A grapple's rotator has a vane motor at 250 bar. This plate closes its top and feeds it. Angles are from the cam's long axis, radii from the shaft's.
- Below: a rotor with 0.03 mm end play and eight vanes at 45 degrees, in slots 8 wide that start at radius 37.5. Vane heels move between radii 39 and 50. The cam's radii are 59 and 70, its ramps centred on 45, 135, 225 and 315 degrees.
- A sliding vane needs equal oil at tip and heel. A vane at rest needs the higher port's oil at its heel, through two press-in check valves 5.5 x 7.3.
- Above: a distributor delivers at radius 54 on each ramp's angle, and at radius 42 at 0 and 180 degrees. It is fed from below, through this plate, by 8 mm risers at radius 69, at -72 and -108 degrees.
- Shaft: 54.95.
- On a 182 circle: ten M12 from 18 degrees in steps of 36, M10 at 0 and 180, 10 mm dowels at ±36 and ±144.
- 200 a year.

Ductile iron suits a face that a steel rotor runs against, and it turns and mills easily. I turn a disc 210 across and 9 thick, which holds the 7.3 mm check valves, and grind both faces because end play is only 0.03.

Over each ramp I mill a kidney 8 wide and 5 deep at radius 61. About 48 degrees of plain face separate neighbouring kidneys. That is more than the 45 degree vane pitch, so a vane always stands between inlet and outlet. A 5 mm way joins each kidney to a port under the vane heels.

A ring 1.5 deep round the shaft feeds four more heel ports, for the vanes at rest, from the check valves. The heel ports stand about 8.8 mm apart, so an 8 mm slot cannot bridge two of them.

The dowel holes are bored 10.05 to slip over their dowels. The screw holes have normal clearance.

The part in build123d (millimetres):

```python
"""Valve plate. x is the cam's long axis and z the shaft's; the underside, on the rotor, is at z = 142."""

from math import cos, radians, sin
from build123d import *

EDGE = 1                             # lead-in chamfers
MOTOR_TOP = 142
PLATE_D = 210
VALVE_PLATE_TOP = 151
HEAD_TOP = 214
STACK_PCD = 182
CLAMP_ANGLES = [18 + 36 * k for k in range(10)]
TOP_SCREW_ANGLES = (0, 180)
DOWEL_ANGLES = (36, 144, -36, -144)
DOWEL_SLIP_D = 10.05                 # the dowels sit tight in the motor housing below, and this plate slips over them
TURN_PORT_ANGLES = (-72, -108)
OIL_D = 8
FEED_R = 69
INNER_WAY_R = 42
KIDNEY_R, KIDNEY_ARC, KIDNEY_H, KIDNEY_FEED_R = 61, 17, 5, 54                               # its arc to either side of a ramp's middle
HEEL_R, HEEL_ARC, HEEL_W, HEEL_RING_D, HEEL_RING_H = 39.5, 12.5, 5, 62, 1.5                 # ports to the rooms under the vanes
CHECK_ANGLES = (0, 180)
CHECK_D = 5.5
JOURNAL_BORE = 55
VANES = 8
CLEARANCE = {6: 6.6, 8: 9, 10: 11, 12: 13.5, 16: 17.5}


def polar(r, angle, centre=(0, 0)):
    return centre[0] + r * cos(radians(angle)), centre[1] + r * sin(radians(angle))


def half_section(points):
    """The (radius, z) outline of a turned piece."""
    with BuildSketch(Plane.XZ) as sketch:
        with BuildLine():
            Polyline(*points, close=True)
        make_face()
    return sketch.sketch


def outside(d, z0, z1, c0=EDGE, c1=EDGE):
    """A turned diameter from z0 up to z1, with its chamfers."""
    r = d / 2
    return ([(r - c0, z0)] if c0 else []) + [(r, z0 + c0), (r, z1 - c1)] + ([(r - c1, z1)] if c1 else [])


def inside(d, z0, z1, c0=EDGE, c1=EDGE):
    """A bore from z0 up to z1, with its chamfers."""
    r = d / 2
    return ([(r + c0, z0)] if c0 else []) + [(r, z0 + c0), (r, z1 - c1)] + ([(r + c1, z1)] if c1 else [])


def turned(outer, inner=None):
    """The section between an outer and an inner profile, both listed upward."""
    return half_section(outer + (inner or [(0, outer[0][1]), (0, outer[-1][1])])[::-1])


def facing(origin, z_dir, x_dir=None):
    return Plane(origin, x_dir=x_dir, z_dir=z_dir).location


def on_circle(pcd, angles, z, up=1):
    return [facing((*polar(pcd / 2, a), z), (0, 0, up)) for a in angles]


VANE_PITCH = 360 / VANES   # each dwell, ramp and land of the cam is one pitch long
RAMP_ANGLES, DWELL_ANGLES = ([VANE_PITCH * k for k in range(first, VANES, 2)] for first in (1, 0))


def stack_holes():
    """Screw and dowel holes through the plate."""
    with BuildSketch() as sketch:
        for d, angles in ((CLEARANCE[12], CLAMP_ANGLES), (CLEARANCE[10], TOP_SCREW_ANGLES), (DOWEL_SLIP_D, DOWEL_ANGLES)):
            with Locations(*[polar(STACK_PCD / 2, a) for a in angles]):
                Circle(d / 2)
    return sketch.sketch


def arc_way(r, start, end, width=OIL_D):
    with BuildSketch() as sketch:
        SlotArc(Edge.make_three_point_arc(polar(r, start), polar(r, (start + end) / 2), polar(r, end)), width)
    return sketch.sketch


def radial_way(angle, r0, r1, width=OIL_D):
    with BuildSketch() as sketch, Locations(polar((r0 + r1) / 2, angle)):
        SlotCenterToCenter(abs(r1 - r0), width, rotation=angle)
    return sketch.sketch


def ramp_ports():
    """A kidney over each ramp, joined to a heel port: a vane that slides has the same oil at both ends."""
    ways = [way for a in RAMP_ANGLES for way in (arc_way(KIDNEY_R, a - KIDNEY_ARC, a + KIDNEY_ARC), radial_way(a, HEEL_R + EDGE, KIDNEY_R, HEEL_W),
                                                 arc_way(HEEL_R, a - HEEL_ARC, a + HEEL_ARC, HEEL_W))]
    with BuildSketch() as sketch:
        add(ways)
    return sketch.sketch


def heel_ring():
    """A ring round the shaft with a heel port at each dwell and land, where a vane stands still and must seal."""
    ways = [way for a in DWELL_ANGLES for way in (arc_way(HEEL_R, a - HEEL_ARC, a + HEEL_ARC, HEEL_W), radial_way(a, JOURNAL_BORE / 2, HEEL_R - EDGE, HEEL_W))]
    with BuildSketch() as sketch:
        Circle(HEEL_RING_D / 2)
        add(ways)
    return sketch.sketch


VALVE_PLATE_HOLES = [polar(FEED_R, a) for a in TURN_PORT_ANGLES] + [polar(KIDNEY_FEED_R, a) for a in RAMP_ANGLES]

with BuildPart() as plate:
    revolve(turned(outside(PLATE_D, MOTOR_TOP, VALVE_PLATE_TOP), inside(JOURNAL_BORE, MOTOR_TOP, VALVE_PLATE_TOP, 0, 0)), Axis.Z)
    extrude(stack_holes(), HEAD_TOP, mode=Mode.SUBTRACT)
    extrude(Plane.XY.offset(MOTOR_TOP) * ramp_ports(), KIDNEY_H, dir=(0, 0, 1), mode=Mode.SUBTRACT)
    extrude(Plane.XY.offset(MOTOR_TOP) * heel_ring(), HEEL_RING_H, dir=(0, 0, 1), mode=Mode.SUBTRACT)
    with Locations(*VALVE_PLATE_HOLES):
        Hole(OIL_D / 2, HEAD_TOP)
    with Locations(*on_circle(2 * INNER_WAY_R, CHECK_ANGLES, MOTOR_TOP)):
        Hole(CHECK_D / 2)

result = plate.part
```
